On an overhead monorail this part joins two rail ends and ties the joint to its support; 120 are needed a year, for indoor use. Measured from the joint and from the rail's underside, each rail end offers one side of its 8 mm web, flat between heights 20 and 160 mm, with four 13 mm holes 25 and 90 mm from the joint at heights 34 and 146 mm, while a 12 mm thick upright bracket meets the part's other side at the joint, between heights 60 and 135 mm. A loaded carrier presses down on the joint with up to 6.5 kN and, in a bend, twists the rail about its length with up to 430 N m; conductor bars leave only 12 mm free beside the far side of the web.

The twist decides the shape. Taken between bolt rows 112 mm apart it is 430 / 0.112 = 3.8 kN, or 1.9 kN on each of two bolts, so the plate should be as tall as the web allows. At 138 mm it stays 1 mm clear of the root radius at each flange.

The conductors leave no room for nuts, so low bolt heads go on their side and the plate itself is tapped M12. Its 15 mm thickness gives more than one diameter of thread. A length of 220 mm leaves 20 mm beyond the outer holes.

It is laser-cut from S235, which welds readily to the bracket. The eight holes are drilled and tapped after welding, so that weld distortion can't shift them. The face against the web stays unpainted, to grip by friction.

The part in FreeCAD (millimetres):

```python
"""Splice plate."""

import FreeCAD as App
import Part
from FreeCAD import Vector

RAIL_WEB = 8
SPLICE_T, SPLICE_HALF, SPLICE_Z, SPLICE_BOLT_Y, SPLICE_BOLT_Z = 15, 110, (21, 159), (25, 90), (34, 146)  # heights from the rail's underside: nearly all of the web's flat side
X = Vector(1, 0, 0)

SPLICE_BEFORE = [-y for y in SPLICE_BOLT_Y]
SPLICE_HOLES = [Part.makeCylinder(12 / 2, SPLICE_T, Vector(RAIL_WEB / 2, y, z), X) for y in (*SPLICE_BOLT_Y, *SPLICE_BEFORE) for z in SPLICE_BOLT_Z]

# its face against the web is left unpainted; four holes take each rail end
plate = Part.makeBox(SPLICE_T, 2 * SPLICE_HALF, SPLICE_Z[1] - SPLICE_Z[0], Vector(RAIL_WEB / 2, -SPLICE_HALF, SPLICE_Z[0]))
corners = [e for e in plate.Edges if abs(e.CenterOfMass.x - (RAIL_WEB + SPLICE_T) / 2) < 4 and abs(e.Length - SPLICE_T) < 0.001]
plate = plate.makeFillet(5, corners)
plate = plate.cut(SPLICE_HOLES)

result = plate
Part.show(result)
```
